- This carriage of a syringe pump drives the plunger to the right with 89 N. All positions are from the lead screw's axis.
- Plunger axes lie 13.3 to 31.4 mm above it, the standard one 28 mm.
- Guides: two 6 mm rods, 19 mm to front and rear, level with the screw. Four bought bronze bushes, 6 x 10 x 4 mm, run on them.
- Screw: 6.35 mm outside; it must pass freely.
- A half nut on a 10.95 mm stem crosses the screw from the front and passes on 121 N. The front rod runs through the stem. The stem ends 5 mm behind the axis, and a spring 10 mm across needs 8 mm beyond it. The button's shoulder rests 27.5 mm in front and must stop after 2 mm.
- The deck is 9.5 mm below.
- Carriage and plunger share the 144.5 mm between end block and syringe holder.
- Drips, 70% ethanol. Yearly need: 1,500.

Thickness is the size to settle first, since each millimetre is lost to the syringe. The stem's 11 mm bore has to pass between the front rod's two bushes. With 4 mm for each bush and 0.5 mm clear on both sides, that makes 20 mm.

The bushes' centres are then 16 mm apart. I end the block 28.5 mm above the screw, which reaches the standard plunger's axis and limits the couple to 89 x 28.5 = 2,540 N mm. At a friction of 0.1 the bushes add 2 x 2,540 / 16 x 0.1 = 32 N. The largest plungers are pushed up to 3 mm below their axis.

The front face lies 25.5 mm from the screw, so it stops the button after 2 mm. The stem's bore is blind and ends 13 mm behind the axis, which seats the spring and leaves 1 mm before the rear bush bore. The screw gets a 7.2 mm hole. The underside clears the deck by 1 mm.

I mill it from 6061-T6 bar, with the rod and screw bores in one set-up, and anodise it with the fits masked.

The model, in OpenSCAD:

```openscad
// Pusher. Origin: on the screw's axis, in the middle of the block.

$fn = 96;

AXIS_H = 8.5;
ROD_PITCH = 38;
BLOCK_W = 51;
BLOCK_R = 5;
PUSHER_T = 20;
PUSHER_H = 37;
SCREW_HOLE = 7.2;
BUSH_D = 10;
STEM_D = 11;
NUT_FLOOR = 13;

module block_profile() {
    hull() {
        translate([-BLOCK_W / 2, -AXIS_H])
            square([BLOCK_W, PUSHER_H - BLOCK_R]);
        for (side = [-1, 1])
            translate([side * (BLOCK_W / 2 - BLOCK_R), PUSHER_H - AXIS_H - BLOCK_R])
                circle(r = BLOCK_R);
    }
}

module pusher() {
    difference() {
        rotate([90, 0, 90])
            linear_extrude(height = PUSHER_T, center = true)
                difference() {
                    block_profile();
                    circle(d = SCREW_HOLE);
                    for (side = [-1, 1])
                        translate([side * ROD_PITCH / 2, 0])
                            circle(d = BUSH_D);
                }
        translate([0, NUT_FLOOR, 0])
            rotate([90, 0, 0])
                cylinder(d = STEM_D, h = BLOCK_W);
    }
}

pusher();
```
